The rear shell of a 32 A cable coupler is held in the hand, covers the live wiring and passes a 100 N cable pull to the front. From the coupler's mouth, the front ends at z = 65 in a 70 mm collar with an internal thread of 64 mm, twelve starts and 24 mm lead, open from z = 48.5; a 2.9 mm screw crosses that thread radially at z = 61 to lock the shell, whose shoulder may be 0.1 mm out. The contacts end at z = 84, and behind them the five cores need about 60 mm and the sheath 15 mm. At the cable end the shell carries a nut with a 38 x 2 mm thread, a rubber flange 29 across and 2 thick to be squeezed by 0.4, and on it a collet with a 29 mm body and a 31 mm foot, 4 high, with four 3.4 mm slots against turning. Used outdoors; 10,000 a year.

Knocks and live wiring ask for a tough, flame-rated plastic: PA6 V0, injection moulded. Two jaws form both outside threads and the lock slot.

The front thread is 10 mm long, so the shell shuts in 10 / 24 of a turn, 150 degrees. A shoulder 0.1 mm out turns it 1.5 degrees, or 0.8 mm at the thread. The lock screw therefore passes through a slot about 5.4 mm long in the wall, with 1.2 mm to spare each way.

Contacts, cores and sheath add up to 84 + 62 + 15, which puts the cable shoulder at z = 161. The barrel is 67 mm across, narrows by 2.5 mm and swells again before its cone, so that a pulling hand does not slip.

In the neck, the rubber flange sits in a recess 1.6 mm deep. The collet's foot lands on the ledge above it, which limits the squeeze to 0.4 mm. Four 3 mm keys enter the foot's slots and hold it against twisting.

CAD program (CadQuery, mm):

```python
"""Coupler grip."""

from math import radians, tan
import cadquery as cq

DRAFT = 0.5
PLAY = 0.2  # a side, between moulded pieces
TAPPING_L = 9.5
TAPPING_HOLE = 3.2
COLLAR_L = 65
SHELL_WALL = 2.5
COUPLER_THREAD = 64
NECK_THREAD = 38
THREAD_L = 10
LOCK_DIP = 3.5
LOCK_AT = 4
LOCK_SLOT = 5.5
COUPLER_GRIP_D = 67
COUPLER_CONE = 113
CONE_L = 48
CONE_END_D = 45
WAIST, SWELL_L = 2.5, 9  # the barrel narrows, and swells again where its cone begins
NECK_L = 14
COLLET_D = 29
ENTRY_D = 23
LEDGE = 1.6
FOOT_D = 31
FOOT_T = 4
FOOT_KEYS, FOOT_KEY_W = 4, 3  # keep collet and cable from turning


def lean(height, draft=DRAFT):
    """What a drafted feature loses across, over its height."""
    return 2 * abs(height) * tan(radians(draft))


def turned(*outline):
    """An outline of (diameter, z) revolved about z."""
    return (
        cq.Workplane("XZ")
        .polyline([(d / 2, z) for d, z in outline])
        .close()
        .revolve(360, (0, 0), (0, 1))
    )


def lock_slot():
    profile = cq.Sketch().rect(LOCK_SLOT, TAPPING_HOLE + 0.4).vertices().fillet(0.5)
    return (
        cq.Workplane("XZ", origin=(0, COUPLER_THREAD / 2 + TAPPING_L - LOCK_DIP, COLLAR_L - LOCK_AT))
        .placeSketch(profile)
        .extrude(TAPPING_L + 0.6, taper=DRAFT)
    )


def grip_shell(outer, seam, cone, bore, *joint):
    """Barrel, cone and threaded neck; joint is the outline of the threaded end, from the bore round to the seam."""
    end, neck_bore = cone + CONE_L, COLLET_D + 2 * PLAY
    shell = turned(
        (outer, seam), (outer - WAIST, cone - SWELL_L), (outer, cone), (CONE_END_D, end),
        (NECK_THREAD, end), (NECK_THREAD, end + NECK_L),
        (FOOT_D + 1.4, end + NECK_L), (FOOT_D + 2 * PLAY, end + LEDGE), (neck_bore, end + LEDGE), (neck_bore, end),
        (ENTRY_D, end), (ENTRY_D, end - SHELL_WALL),
        (CONE_END_D - 2 * SHELL_WALL, end - SHELL_WALL), (bore - lean(cone - joint[0][1]), cone), *joint,
    )
    keys = (
        cq.Workplane("XY", origin=(0, 0, end + LEDGE))
        .polarArray(neck_bore / 2 + 1, 180 / FOOT_KEYS, 360, FOOT_KEYS)
        .rect(2, FOOT_KEY_W)
        .extrude(FOOT_T + 1, taper=DRAFT)
    )
    return shell.union(keys)


bore, start = COUPLER_THREAD - 2 * SHELL_WALL, COLLAR_L - THREAD_L
grip = grip_shell(
    COUPLER_GRIP_D, COLLAR_L, COUPLER_CONE, bore,
    (bore, start), (COUPLER_THREAD, start), (COUPLER_THREAD, COLLAR_L),
).cut(lock_slot())

result = grip
```
